This cover goes over the fan at the rear of a motor. It guards the fan, lets air in from behind and turns it forward along the housing's fins. 20,000 a year, in plants that are hosed down.

Datum: the plane where two stops on the housing meet the cover's front edge; distances run rearward.
- Four lugs, with tips 59.85 mm from the axis, have radial M4 threads at 11.5 mm. They stand 90° apart, turned 6° from the vertical and level.
- The housing's tube is 98 mm across; its fins reach 117 mm and end at 2 mm.
- The fan is 100 mm across and turns between 28.5 and 50.5 mm.
- A 12 mm finger must not get in, at the back or round the front edge.
- Nothing may reach beyond 82 mm.

A round cup open at one end suits deep drawing. From 1 mm DC01 the blank is about 200 mm across for a 122 mm cup, a ratio of about 1.7, which one stroke can draw. The 15 mm corner radius eases the draw and helps to turn the air.

The inside is 120 mm, so the cup slides over the lugs with 0.15 mm of play a side. Round the front edge it leaves 11 mm to the housing's tube: enough for the air, too little for the finger. At 59.5 mm long it clears the fan by 8 mm.

The grille has 69 square holes of 6 mm, 9 mm apart, about 2,400 mm² in all. Over their rounded corners they measure less than 8 mm. They and the four 4.5 mm screw holes are pierced after drawing, so that they keep their shape. Paint protects the steel.

CAD program (CadQuery, mm):

```python
"""Cowl."""

import math

import cadquery as cq

M4_CLEAR = 4.5
COWL_X, COWL_L, COWL_D, COWL_T, COWL_CORNER = 127.5, 59.5, 122, 1, 15
COWL_SCREW_X = 139
COWL_SCREW_TURN = 6
GRILLE_HOLE, GRILLE_PITCH, GRILLE_R = 6, 9, 42
GRILLE = [
    (i * GRILLE_PITCH, j * GRILLE_PITCH)
    for i in range(-4, 5)
    for j in range(-4, 5)
    if math.hypot(i, j) * GRILLE_PITCH < GRILLE_R
]


def cowl_form(inset):
    return (
        cq.Workplane("XY")
        .circle(COWL_D / 2 - inset)
        .extrude(COWL_L - inset)
        .faces(">Z")
        .edges()
        .fillet(COWL_CORNER - inset)
    )


cowl = cowl_form(0).cut(cowl_form(COWL_T))

grille = (
    cq.Workplane("XY", origin=(0, 0, COWL_L))
    .pushPoints(GRILLE)
    .rect(GRILLE_HOLE, GRILLE_HOLE)
    .extrude(-COWL_T)
    .edges("|Z")
    .fillet(1)
)
cowl = cowl.cut(grille)

screw_hole = (
    cq.Workplane("YZ", origin=(COWL_D / 2, 0, COWL_SCREW_X - COWL_X))
    .circle(M4_CLEAR / 2)
    .extrude(-3)
)
for i in range(4):
    cowl = cowl.cut(screw_hole.rotate((0, 0, 0), (0, 0, 1), COWL_SCREW_TURN + 90 * i))

result = cowl
```
